- Carries a palletizer's slewing ring above its foot plate, and houses the supply plugs. Datum: turning axis, top of the foot plate.
- Below: the flat foot plate. Above: a ring plate, 600 mm outside, with screws through it on a 455 circle. Both are welded on.
- Four gussets, 190 high, are welded outside on the diagonals.
- On -x, a pad 150 square and 20 thick is welded into the wall, its centre 100 above the foot and its inner face 280 from the axis. Hands reach through it.
- On +x, a stop bar 30 wide and 80 high is welded inside, to the ring plate's underside and to the wall. It stops the dog.
- Plugs inside stand 107 high. A stop dog sweeps round above them and hangs 80 below the ring plate.
- Loads: 6.5 kN·m overturning and 10.6 kN·m of torque at a stop.
- 120 needed a year, for dusty halls.

Height comes first. The dog needs 80 mm under the ring plate, and the plugs need 107 above the foot. At 205 mm the dog passes 18 mm over them.

A strip of 10 mm S235 is laser-cut with its window, rolled to 600 mm outside and welded along one seam. At this volume that needs no pattern, and the seam lies on +x, opposite the window. The stop bar's end is welded across it, so the seam's top 100 mm are ground flush inside first. Strength is no issue: 6.5 kN·m on π x 295² x 10 = 2.7 million mm³ is 2.4 MPa. The 10.6 kN·m of torque, on twice that, is 1.9 MPa of shear. The inside is 580 mm across, well outside the screws.

The window is 150 high and spans 30° with radial flanks. Only 25 mm of strip is left below it and 30 above, which would kink in the rolls, so the cut-out stays in on tabs until the strip is round. At the inner wall it is 150 mm wide, so the pad's inner corners just touch. At the outer wall it is 155, which leaves an open groove for the weld down each side.

The part in CadQuery (millimetres):

```python
"""Drum. Rolled, with its seam on +x and a window for the connector pad on -x."""

import math
import cadquery as cq


def ring(pcd, count, start=0):
    """Points evenly round a pitch circle."""
    return [(pcd / 2 * math.cos(a), pcd / 2 * math.sin(a)) for a in (math.radians(start + 360 * k / count) for k in range(count))]


def both(size, middle=0):
    return (middle - size, middle + size)


FLOOR_T = 20
FOOT_T = 15
DRUM_D, DRUM_T, DRUM_H = 600, 10, 205
DRUM_Z = FLOOR_T + FOOT_T
INLET_Z = 135
INLET_W = 150
INLET_ANGLE = 15

inlet = (
    cq.Workplane("XY", origin=(0, 0, INLET_Z - DRUM_Z))
    .polyline([(0, 0), *[ring(2 * DRUM_D, 1, a)[0] for a in both(INLET_ANGLE, 180)]])
    .close()
    .extrude(INLET_W / 2, both=True)
)

drum = (
    cq.Workplane("XY")
    .circle(DRUM_D / 2)
    .circle(DRUM_D / 2 - DRUM_T)
    .extrude(DRUM_H)
    .cut(inlet)
)

result = drum
```
